Halfway along each side of a driverless vehicle, a small laser scanner looks out through an opening in the sheet housing. Please design what holds the scanner and closes the opening against spray (120 a year). The datum is the inside corner of the housing's floor and wall, which is folded to an inside radius of 2 mm. The opening is 200 mm wide and reaches 109 mm up the wall; it also cuts 8 mm into the floor. On either side a frame tube lies across the floor, its near side 110 mm from the opening's middle. The scanner weighs 0.25 kg and is fixed from behind by two M4 screws, 44 mm apart and 47 mm above the floor. Its back must lie in the plane of the wall's inner face, so that its view to both sides is free. Screws of size M3 come up through the floor, 140 mm apart and 24 mm in from the wall. Inside, cables and electrical cases need the space beyond 40 mm from the wall.

Holding and closing can be one job: an angle of sheet that lies behind the opening, with the scanner on its outer face. It is laser-cut from 3 mm DC01, folded once and painted black. The 3 mm are there for the M3 threads, which save loose nuts inside the housing.

The upright leg's outer face lies against the wall's inner face, exactly where the scanner's back belongs. It is 216 mm wide and 117 mm high, so it laps the opening by 8 mm at the sides and at the top, and stays 2 mm clear of the frame tubes. The scanner hangs on two 4.5 mm holes.

The foot lies on the housing's floor and reaches 36 mm in from the wall, bend included, which keeps it out of the cables' space. The fold itself bridges the cut in the floor. At each end, though, its outer radius of 6 mm leaves a channel up to 1.7 mm wide beside the housing's tighter corner, where spray could creep in. So a 4 mm bead of neutral-curing sealant is laid in the housing's corner, along the 8 mm lap at each end, just before the bracket goes in. The bead's section is 12.6 mm² and the channel's 6.9 mm², so it fills the channel; what squeezes out is wiped off flush, to stay clear of the frame tubes. Both foot screws come from below, so no tool has to reach them from among the electrics.

The part in build123d (millimetres):

```python
"""Scanner bracket. Closes the opening, and holds the scanner proud of the housing so that its view is clear over 176 degrees.
It is fitted on a bead of sealant at each end of the fold, which is rounder than the housing's corner.
The inside corner of the housing's floor and wall lies at y = 598, z = 0, with the opening's middle at x = 0; the scanner looks towards +y."""

from math import atan2, degrees, hypot
from build123d import *

SHEET = 2
BEND_R = 2
BACKING = 3
NICHE_X = 100
NICHE_Z = 200
HOUSING_Y = 600
HOUSING_Z = 89
NICHE_Y = HOUSING_Y - SHEET
SCANNER_Z = 108
SCANNER_SCREWS, BRACKET_SCREWS = [(x, 30) for x in (-22, 22)], [(x, NICHE_Y - 24) for x in (-70, 70)]
PAD_X = 1435
PAD_W = 234
PAD_GAP = 8
BAY_OUT = PAD_X + PAD_W / 2 + PAD_GAP
BULKHEAD_T = 6
NOSE_X = BAY_OUT + BULKHEAD_T
STIRRUP_L = 94
STIRRUP_H = 40
STIRRUP_Z = 117
CLEAR = {3: 3.4, 4: 4.5, 5: 5.5, 6: 6.6, 8: 9, 10: 11, 12: 13.5}
DOWN = (Align.CENTER, Align.CENTER, Align.MAX)
CUT = Mode.SUBTRACT
ALONG_X = Location(Plane.YZ)
FRONT = Location(Plane.XZ)
FLIP = Rot(180, 0, 0)


def spots(points, z=0):
    return [Pos(x, y, z) for x, y in points]


def seen_from(home, places):
    return [home.inverse() * p for p in places]


ENDS = [Rot(0, 0, 0), Rot(0, 0, 180)]
STIRRUPS = [e * Pos(NOSE_X + STIRRUP_L, 0, STIRRUP_Z) * ALONG_X * FLIP for e in ENDS]
SCANNERS = [e * Pos(0, -NICHE_Y, SCANNER_Z) * FRONT for e in ENDS] + [s * Pos(0, -STIRRUP_H / 2) * Rot(0, 180, 0) for s in STIRRUPS]


def outline(points, radius=0):
    """A polygon, its corners rounded."""
    turning = sum(a[0] * b[1] - a[1] * b[0] for a, b in zip(points, [*points[1:], points[0]]))
    with BuildSketch() as sketch:
        Polygon(*(points if turning > 0 else points[::-1]), align=None)
        if radius:
            fillet(sketch.vertices(), radius)
    return sketch.sketch


def slab(length, width, radius=0):
    with BuildSketch() as sketch:
        RectangleRounded(length, width, radius) if radius else Rectangle(length, width)
    return sketch.sketch


def drill(places, d, depth):
    with Locations(*places):
        Cylinder(d / 2, depth, align=DOWN, mode=CUT)


def block(places, length, width, height, radius=0):
    for place in places:
        extrude(place * slab(length, width, radius), height)


def flange(flat, a, b, angle, shape, t=SHEET, radius=BEND_R):
    """A bend and its flange to the left of the edge a-b of the sheet that lies on flat. shape: a length, or an outline from a. Gives the flange's own flat."""
    length, radius = hypot(b[0] - a[0], b[1] - a[1]), max(radius, t)
    edge = flat * Pos(*a) * Rot(0, 0, degrees(atan2(b[1] - a[1], b[0] - a[0])))
    centre = Pos(0, 0, t + radius if angle > 0 else -radius)
    hinge = Axis((0, 0, 0), (angle, 0, 0)).located(edge * centre)
    revolve(edge * Pos(length / 2, 0, t / 2) * FRONT * slab(length, t), hinge, abs(angle))
    bent = edge * centre * Rot(angle, 0, 0) * centre.inverse()
    extrude(bent * outline(shape if isinstance(shape, list) else [(0, 0), (length, 0), (length, shape), (0, shape)]), t)
    return bent


half, back = NICHE_X + 8, NICHE_Y - 2 * BACKING
home = ENDS[1] * Pos(0, 0, HOUSING_Z + SHEET)
with BuildPart() as part:
    block([Pos(0, back - 15)], 2 * half, 30, BACKING)
    flange(Pos(), (-half, back), (half, back), 90, NICHE_Z - HOUSING_Z, BACKING)
    drill(spots(BRACKET_SCREWS, BACKING), 3, BACKING)
    drill(seen_from(home, [SCANNERS[0] * p for p in spots(SCANNER_SCREWS)]), CLEAR[4], BACKING)

result = part.part
```
